- A cap over the electronics of a toy quadcopter, removed now and then for service with a fingernail.
- Datum: the cap's axis, and the flat seat it rests on as z = 0.
- Seat: round, 76.6 mm across.
- Below the seat are four slots, 90° apart, 6.3 mm wide, from radius 36.3 to 38.5. A ledge outside each slot has its underside at z = -7.3.
- A 2.4 GHz aerial lies beneath, so the cap must let radio through.
- Propeller blades sweep outside radius 45.
- No more than 20 mm above the seat.
- It must stay on when the craft rolls or lands upside down.
- Quantity: 100,000 a year.

ABS passes radio, springs well enough for snap hooks and moulds with a gloss. The cap is a shallow part of a sphere, 76.6 mm across, 10 mm high and 0.9 mm thick.

Staying on in a crash and coming off by fingernail pull against each other, so the four hooks differ. The two beside a 10 mm wide pry notch have barbs sloped at about 45° and slide out when the rim is lifted. The other two have nearly flat barbs at about 15° and lock; they come free as the cap tips.

Each hook springs about 0.7 mm over roughly 8 mm of length. At 1 mm thick the strain is 1.5 x 1 x 0.7 / 8² = 1.6 %, acceptable for occasional use. The hooks narrow downward, so mould steel can shut beside them and form the barbs without a slide.

CAD program (CadQuery, mm):

```python
"""Dome. Its axis is z; the seat, z = 0 in the brief, lies at z = 55 here."""

import math
import cadquery as cq

HEIGHT = 65
ROOT_R = 0.4
SHUT_DRAFT = 3.5
DOME_R, DOME_Z, DOME_EDGE, DOME_ROUND, DOME_WALL = 38.3, 55, 1.4, 1.2, 0.9
COLLAR_R = 35.8
HOOK_W = 6
HOOK_Z = 47.7
HOOK_TIP = 2.6
BARB = 0.65
SLIP = 0.15
LATCH_PLAY = 0.2
BARB_Z, PRY_NOTCH = HOOK_Z - BARB - SLIP, (10, 0.8)                                     # the two barbs beside the pry notch hold on a slope of 45 degrees
LOCK_Z = HOOK_Z - LATCH_PLAY                                                            # the other two lock, and their tips have room to spring under the ledge
HOOKS = ((-45, BARB_Z), (45, BARB_Z), (135, LOCK_Z), (225, LOCK_Z))


def tan(degrees):
    return math.tan(math.radians(degrees))


def dome_body(inset=0.0):
    """A cap of a sphere on a low rim."""
    r, top, rise = DOME_R - inset, HEIGHT - inset, HEIGHT - DOME_Z - DOME_EDGE
    sphere = (DOME_R ** 2 + rise ** 2) / (2 * rise) - inset
    on_cap = lambda x: (x, top - sphere + math.sqrt(sphere ** 2 - x ** 2))
    section = (
        cq.Sketch()
        .arc(on_cap(0), on_cap(r / 2), on_cap(r - 0.05))
        .segment((r, DOME_Z))
        .segment((0, DOME_Z))
        .close()
        .assemble()
        .vertices(">>X[-2]")
        .fillet(max(DOME_ROUND - inset, ROOT_R))
        .reset()
    )
    return cq.Workplane("XZ").placeSketch(section).revolve(360, (0, 0, 0), (0, 1, 0))


def hook_wedge():
    """The room of one hook across its width, which narrows downward."""
    half, tip = HOOK_W / 2, HOOK_Z - HOOK_TIP
    end = half - (DOME_Z - tip) * tan(SHUT_DRAFT)
    return (
        cq.Workplane("YZ")
        .workplane(offset=COLLAR_R)
        .polyline([(-half, DOME_Z), (-end, tip), (end, tip), (half, DOME_Z)])
        .close()
        .extrude(30)
    )


def pry_notch():
    """A notch in the dome's rim, between two hooks, for a fingernail."""
    return (
        cq.Workplane("XY", origin=(DOME_R - 0.5, 0, DOME_Z))
        .rect(5, PRY_NOTCH[0])
        .extrude(PRY_NOTCH[1], taper=30)
    )


def dome_hook(barb_z):
    """One snap hook, on +x. Its barb's face falls from the ledge's height to its tip at barb_z."""
    back, tip, barb = DOME_R - DOME_WALL, HOOK_Z - HOOK_TIP, DOME_R + 0.25 + BARB
    return (
        cq.Workplane("XZ")
        .polyline([
            (back, DOME_Z), (DOME_R, DOME_Z), (DOME_R + 0.1, DOME_Z - 0.5), (DOME_R + 0.18, HOOK_Z),
            (barb, barb_z), (barb, barb_z - 0.3), (DOME_R - 0.05, tip), (back + 0.1, tip),
        ])
        .close()
        .revolve(360, (0, 0, 0), (0, 1, 0))
        .rotate((0, 0, 0), (0, 0, 1), 45)
        .intersect(hook_wedge())
    )


def make_dome():
    dome = dome_body().cut(dome_body(DOME_WALL)).cut(pry_notch())
    for a, z in HOOKS:
        dome = dome.union(dome_hook(z).rotate((0, 0, 0), (0, 0, 1), a))
    return dome


result = make_dome()
```
